- Stops a 25 mm pivot pin from wandering out of the side of a pallet AGV. Four pins per truck, 800 keepers a year.
- The pin ends flush with a flat plate, in a hole of up to 26 mm, and has an M5 thread in its centre.
- The plate has a second M5 thread, 21 mm from the pin's centre.
- No working load acts along the pin, only friction as the linkage swings.
- These are the widest points of the truck: stand out no more than 7 mm, with nothing to catch on a passing leg or pallet.
- Removed with a hand tool when the bushes are changed.

A flat tab across the pin's end is enough: 5 mm S235, laser cut and then chamfered. One screw goes into the pin and one into the plate beside it.

Round the pin the tab has a 15 mm radius. It overlaps the 26 mm hole by 2 mm all round, so it cannot be drawn in, and the pin, screwed to it, cannot leave either way. It tapers to 10.5 mm radius round the second screw.

Both holes are countersunk for M5 heads, which then lie flush. The countersinks are 2.9 mm deep, so the 5 mm thickness leaves 2 mm of straight hole under each head. In sheet under 3 mm the heads would bottom on the pin before they clamp.

The tab stands 5 mm out of the truck's side, and an edge left square by the laser would catch a leg or a pallet. So the outer edge has a 4 mm chamfer at 45 degrees all round, which leaves a step of 1 mm. The 10.5 mm radius round the second screw keeps 0.9 mm of flat between chamfer and countersink; with 8.5 mm the chamfer would cut 1.1 mm into the countersink.

The part in CadQuery (millimetres):

```python
"""Keeper."""

from math import asin, cos, degrees, radians, sin
import cadquery as cq

CLEAR = {3: 3.4, 4: 4.5, 5: 5.5, 6: 6.6, 8: 9, 10: 11}
SINK = 2.24  # countersunk head, in diameters
KEEPER_T, KEEPER_SCREW = 5, 21
BIG_R, SMALL_R = 15, 10.5


def polar(radius, angle, about=(0, 0)):
    return about[0] + radius * cos(radians(angle)), about[1] + radius * sin(radians(angle))


# the straight sides touch both round ends at this angle
touch = degrees(asin((BIG_R - SMALL_R) / KEEPER_SCREW))
tip = (0, KEEPER_SCREW)

keeper = (
    cq.Workplane("XY")
    .moveTo(*polar(BIG_R, touch))
    .lineTo(*polar(SMALL_R, touch, tip))
    .threePointArc((0, KEEPER_SCREW + SMALL_R), polar(SMALL_R, 180 - touch, tip))
    .lineTo(*polar(BIG_R, 180 - touch))
    .threePointArc((0, -BIG_R), polar(BIG_R, touch))
    .close()
    .extrude(-KEEPER_T)
    .faces(">Z")
    .edges()
    .chamfer(4)  # the outer edge, so that a leg or a pallet slides over it
    .faces(">Z")
    .workplane(origin=(0, 0, 0))
    .pushPoints([(0, 0), tip])
    .cskHole(CLEAR[5], SINK * 5, 90)
)

result = keeper
```
